A small aluminium wrist housing has a cored opening in its flat end, right behind a motor, and it has to be closed against spatter.

Take the opening's centre as datum, x away from the wrist's hub, in mm. The opening is 22 along x and 38 along y. The flat runs from a step at x -17.5 to the housing's edge at x 17.5, and from y -29 to 29. The two outer corners are bevelled by 9. An overhang of up to 1 mm is harmless. There are M3 threads at (-4, ±25.5).

The wrist swings fast and works nearest the arc, so the cap should be light, stand heat and have no sharp corners to catch a hose. 1,000 a year.

Close to the arc, metal is safer than plastic, and on a fast wrist aluminium beats steel. The cap is flat 5052-H32, 3 mm thick, laser cut, deburred and powder coated. With only two screws, that thickness keeps the long sides down.

It is 32 x 59 mm, which covers the opening by 5 mm along x and 10.5 mm along y. On the hub side it stops 1.5 mm short of the step, with nearly square corners of 2 mm radius. The outer corners have a 12 mm radius, which roughly follows the housing's bevels and leaves nothing for a hose to catch on.

The two 3.4 mm holes lie in the wide margins beyond the opening's ends, 4 mm from the edge.

The model, in build123d:

```python
"""Wrist cap."""

from typing import NamedTuple
from build123d import *

WRIST_OFFSET = 45
PITCH = {3: 0.5, 4: 0.7, 5: 0.8, 6: 1, 8: 1.25, 10: 1.5, 12: 1.75, 16: 2, 20: 1.5}  # M20 is a fine thread
CLEARANCE = {3: 3.4, 4: 4.5, 5: 5.5, 6: 6.6, 8: 9, 10: 11, 12: 13.5, 16: 18}
COUNTERBORE = {3: 6.5, 4: 8, 5: 10, 6: 11, 8: 15, 10: 18, 12: 20, 16: 34}
WASHER = {5: (10, 0.6), 10: (20, 2)}  # outside and thickness: DIN 6798 A for M5, ISO 7089 for M10


class Screws(NamedTuple):
    """A set of socket screws: the joint face (z toward the heads), their places on it, the length that they grip, the depth of their counterbores, and the thickness of their washers."""
    face: Plane
    at: list
    d: int
    length: int
    grip: float
    sunk: float = 0
    washer: float = 0

    @property
    def thread(self):
        return self.length - self.grip - self.washer + 2 * PITCH[self.d]

    @property
    def drilled(self):
        return self.thread + 2 * PITCH[self.d]

    @property
    def counterbore(self):
        return WASHER[self.d][0] + 1 if self.washer else COUNTERBORE[self.d]


def station(x, y=0, z=0):
    """The plane square to X; its own x lies along Y."""
    return Plane((x, y, z), (0, 1, 0), (1, 0, 0))


COVER_T = 3
WRIST_BARREL = 58
WRIST_TOP = -22
WRIST_LID = (32, WRIST_BARREL + 1, WRIST_OFFSET + 11.5)  # across, along and the middle of the cap that closes the barrel's cored end
WRIST_CAP_SCREWS = Screws(-station(WRIST_TOP, WRIST_LID[2]), [(-4, -25.5), (-4, 25.5)], 3, 8, COVER_T)


def outline(points, radius=0):
    """A polygon with rounded corners, as a face that looks along +Z; a point may bring its own radius."""
    face = Face(Wire.make_polygon([(*p[:2], 0) for p in points]))
    if radius:
        face = face.fillet_2d(radius, face.vertices())
    for x, y, r in (p for p in points if len(p) > 2):
        face = face.fillet_2d(r, [face.vertices().sort_by_distance((x, y, 0))[0]])
    return face if face.normal_at().Z > 0 else -face


def flat_holes(*sets):
    """The clearance holes of these screws in a sheet's sketch."""
    for s in sets:
        with Locations(s.at):
            Circle(CLEARANCE[s.d] / 2, mode=Mode.SUBTRACT)


with BuildPart() as cap:
    with BuildSketch():
        w, h = WRIST_LID[0] / 2, WRIST_LID[1] / 2
        add(outline([(w, h, 12), (-w, h, 2), (-w, -h, 2), (w, -h, 12)]))
        flat_holes(WRIST_CAP_SCREWS)
    extrude(amount=COVER_T)

result = cap.part
```
